The raised front wheel of a tracked robot is built from two of these toothed halves, clamped back to back on a hub. Seen from the axis and the wheel's middle plane, the hub fills 1.75 mm to each side and 16.7 mm outward along its screw line; a square spigot of 8.85 mm, its corners toward the screws, stands 1.5 mm above it, a round neck of 7.8 mm runs on through the half next to the frame, and two M4 screws pass 12.7 mm from the axis. Track links of 25.6 mm pitch seat with their pins 25.6 mm from the axis. Their rack has 1.6 mm pitch, 20° flanks and a datum line 2.35 mm inside the pins. Guide horns reach in to 14.8 mm from the axis, with faces 9 mm from the middle plane, and must miss the screws and their 3.2 mm nuts. The track presses on the wheel with up to 25 N. Yearly need: 12,000.

Pins that lie one pitch from the axis turn the wheel by 60° a link. With 78 teeth that is exactly 13, so every link seats alike. The disc is 40.9 mm across its teeth, and a pair is 15.5 mm wide.

The horns decide the middle. They reach in over the nuts, almost to the screws' outer edge at 14.7 mm, and a nut on the spoke's face at 5.75 mm would end at 8.95 mm, almost on the horns at 9 mm. I sink hexagon seats to 4.25 mm: the nut now ends at 7.45 mm, and a 12 mm screw ends level with the rim at 7.75 mm. The 7.1 mm hexagon also keeps the nut from turning, so one screwdriver is enough.

The rim's bore of 34.6 mm just clears the hub's ends. Acetal runs dry on the plastic rack, and moulding forms teeth, seats and the peg that lines up both halves.

The part in build123d (millimetres):

```python
"""Small disc."""

import math
from build123d import *

GRID = 9
HOLE = 4.2
HOLE_CHAMFER = 0.3
SQUARE = 9
DRAFT = 1
CORE_DRAFT = 0.6
NUT_TRAP = 7.1  # across the flats of a nut's hexagon pocket
LINK_PITCH = 25.6  # from pin to pin, with the track pulled taut
EJECTOR_DEPTH = 0.15
RACK_TEETH = 16
RACK_LINE = 2.35  # from the pin to the rack's datum line
TOOTH_PITCH = LINK_PITCH / RACK_TEETH
MODULE = TOOTH_PITCH / math.pi
ADDENDUM = 1.2  # modules: long teeth on wheel and rack, 1.2 deep in mesh
PRESSURE_ANGLE = 20
TOOTH_THIN = 0.07  # off each tooth of wheel and rack, for backlash
HUB_T = 3.5
SPOKE_TOP = 5.75
LARGE = dict(teeth=116, step=14, bore=52, boss=24, face=8.5, seat=SPOKE_TOP)
SMALL = dict(teeth=78, step=13, bore=34.6, boss=20, face=7.75, seat=SPOKE_TOP - 1.5)
DISC_BACK = 0.3
BAND_STEP = 0.35  # a large disc's teeth are so much lower in a band along its back
PEG = (1.8, 1.8)  # diameter, and depth in the twin's hole: the two pegs set a wheel's rows of teeth in line
PEG_HOLE = 1.75  # across the flats of a hexagon, which give to the peg and leave no play
PEG_PAD = 4
PEG_INSET = 0.4  # from the rim's bore: a disc that is turned the wrong way stands on the peg, and the wheel won't close
SPOKE_EJECTOR = (2.6, 21.5)  # diameter of the marks on a large disc's spokes, and their radius
BOSS_TOP = 6.25
SPOKE_ANGLE = 45
BOLT_R = GRID * math.sqrt(2)
SPOT_D = 8.4
SOCKET_RIM = (11.2, 0.4)
CORING = (1.4, 2.6)  # rib and depth of the pockets in a disc's back
RIM_GROOVE = (1.1, 6.5, 80)  # width, depth and angle of the four in a large rim's back
LEAD_IN = 0.4


def polar(radius, angle):
    return Vector(radius * math.cos(math.radians(angle)), radius * math.sin(math.radians(angle)))


def slope(angle):
    return math.tan(math.radians(angle))


def link_angle(wheel):
    """How far a wheel turns for one link."""
    return 360 * wheel["step"] / wheel["teeth"]


def seat_radius(wheel):
    """From a wheel's axis to the pin line of a link that is seated on it."""
    return LINK_PITCH / 2 / slope(link_angle(wheel) / 2)


def tip_radius(wheel):
    return seat_radius(wheel) - RACK_LINE + ADDENDUM * MODULE


def gear_outline(teeth, module, shift, thin, addendum=1, dedendum=1.25):
    """An involute spur gear with a tooth on +x."""
    pitch_r = teeth * module / 2
    base_r = pitch_r * math.cos(math.radians(PRESSURE_ANGLE))
    tip_r, root_r = pitch_r + module * (addendum + shift), pitch_r - module * (dedendum - shift)

    def involute(radius):
        angle = math.acos(min(base_r / radius, 1))
        return math.tan(angle) - angle

    def half(radius):
        return math.degrees((module * (math.pi / 2 + 2 * shift * slope(PRESSURE_ANGLE)) - thin) / 2 / pitch_r + involute(pitch_r) - involute(radius))

    radii = (root_r, (max(root_r, base_r) + tip_r) / 2, tip_r)
    edges = []
    for k in range(teeth):
        rise, fall = ([polar(r, 360 * k / teeth + way * half(r)) for r in radii] for way in (-1, 1))
        following = polar(root_r, 360 * (k + 1) / teeth - half(root_r))
        edges += [Edge.make_three_point_arc(*rise), Edge.make_line(rise[2], fall[2]), Edge.make_three_point_arc(*fall[::-1]), Edge.make_line(fall[0], following)]
    return Face(Wire(edges))


def sector(inner, outer, angle):
    """A ring sector about +x."""
    with BuildSketch() as shape:
        with BuildLine():
            far = ThreePointArc(polar(outer, -angle / 2), (outer, 0), polar(outer, angle / 2))
            near = ThreePointArc(polar(inner, angle / 2), (inner, 0), polar(inner, -angle / 2))
            Line(far @ 1, near @ 0)
            Line(near @ 1, far @ 0)
        make_face()
    return shape.sketch


UP = (Align.CENTER, Align.CENTER, Align.MIN)
wheel = SMALL

shift = (seat_radius(wheel) - RACK_LINE) / MODULE - wheel["teeth"] / 2
web, rim_r, boss_r = HUB_T / 2, wheel["bore"] / 2, wheel["boss"] / 2
rib, depth = CORING
back, peg_r = Plane.XY.offset(DISC_BACK), rim_r - PEG_INSET
with BuildPart() as disc:
    with BuildSketch(back):
        Circle(rim_r + rib)
        Circle(rim_r, mode=Mode.SUBTRACT)
    extrude(amount=wheel["face"] - DISC_BACK)
    with BuildSketch(Plane.XY.offset(web)):
        Circle(rim_r)
    extrude(amount=wheel["face"], taper=-DRAFT, mode=Mode.SUBTRACT)
    with BuildSketch(Plane.XY.offset(web)):
        with PolarLocations(0, 4):
            add(sector(boss_r - 1, rim_r + 1, SPOKE_ANGLE))
    extrude(amount=SPOKE_TOP - web, taper=DRAFT)
    with BuildSketch(Plane.XY.offset(web)):
        Circle(boss_r)
    extrude(amount=BOSS_TOP - web, taper=DRAFT)
    with BuildSketch(Plane.XY.offset(BOSS_TOP)):
        Rectangle(SOCKET_RIM[0], SOCKET_RIM[0], rotation=45)
    extrude(amount=SOCKET_RIM[1])
    with BuildSketch(Plane.XY.offset(web)):
        Rectangle(SQUARE, SQUARE, rotation=45)
    extrude(amount=BOSS_TOP, taper=-DRAFT, mode=Mode.SUBTRACT)
    with PolarLocations(BOLT_R, 4):
        Hole(HOLE / 2)
    with Locations((0, 0, SPOKE_TOP)):
        with PolarLocations(BOLT_R, 2):
            Cylinder(SPOT_D / 2, 1, align=UP, mode=Mode.SUBTRACT)
    if wheel is SMALL:  # sunk seats hold the nuts, and keep the screws' tips clear of the guide horns
        with BuildSketch(Plane.XY.offset(wheel["seat"])):
            with PolarLocations(BOLT_R, 2):
                RegularPolygon(NUT_TRAP / 2, 6, major_radius=False, rotation=90)
        extrude(amount=BOSS_TOP, mode=Mode.SUBTRACT)
    with BuildSketch(Plane.XY.offset(web)):
        Circle(boss_r - rib)
        RectangleRounded(SQUARE + 2 * rib, SQUARE + 2 * rib, 1.5 * rib, rotation=45, mode=Mode.SUBTRACT)
        with PolarLocations(BOLT_R, 4):
            Circle(HOLE / 2 + rib, mode=Mode.SUBTRACT)
        if wheel is LARGE:
            with PolarLocations(0, 4):
                add(sector(BOLT_R + SPOT_D / 2, rim_r - 0.5, SPOKE_ANGLE - 8))
    extrude(amount=depth, mode=Mode.SUBTRACT)
    with BuildSketch(back):
        with GridLocations(0, 2 * peg_r, 1, 2):
            Circle(PEG_PAD / 2)
    extrude(amount=web + depth - DISC_BACK)
    with BuildSketch(back):
        with Locations((0, peg_r)):
            Circle(PEG[0] / 2)
    extrude(amount=-2 * DISC_BACK - PEG[1])
    chamfer(disc.edges().group_by(Axis.Z)[0], HOLE_CHAMFER)
    with BuildSketch(back):
        with Locations((0, -peg_r)):
            RegularPolygon(PEG_HOLE / 2, 6, major_radius=False, rotation=90)
    extrude(amount=PEG[1] + LEAD_IN, mode=Mode.SUBTRACT)
    with Locations((0, -peg_r, DISC_BACK)):
        Cone(PEG_HOLE / 2 + LEAD_IN, 0, PEG_HOLE / 2 + LEAD_IN, align=UP, mode=Mode.SUBTRACT)
    if wheel is LARGE:
        with Locations((0, 0, SPOKE_TOP)):
            with PolarLocations(SPOKE_EJECTOR[1], 4):
                Cylinder(SPOKE_EJECTOR[0] / 2, 2 * EJECTOR_DEPTH, mode=Mode.SUBTRACT)
    with BuildSketch(back):
        add(gear_outline(wheel["teeth"], MODULE, shift, TOOTH_THIN, ADDENDUM, ADDENDUM + 0.25))
        Circle(rim_r + rib, mode=Mode.SUBTRACT)
    extrude(amount=wheel["face"] - DISC_BACK)
    if wheel is LARGE:
        with BuildSketch(back):
            Circle(tip_radius(wheel) + 1)
            Circle(tip_radius(wheel) - BAND_STEP, mode=Mode.SUBTRACT)
        extrude(amount=web - DISC_BACK, mode=Mode.SUBTRACT)
        with BuildSketch(back):
            with PolarLocations(0, 4, start_angle=45):
                add(sector(rim_r + RIM_GROOVE[0], rim_r + 2 * RIM_GROOVE[0], RIM_GROOVE[2]))
        extrude(amount=RIM_GROOVE[1], taper=CORE_DRAFT, mode=Mode.SUBTRACT)

result = disc.part
```
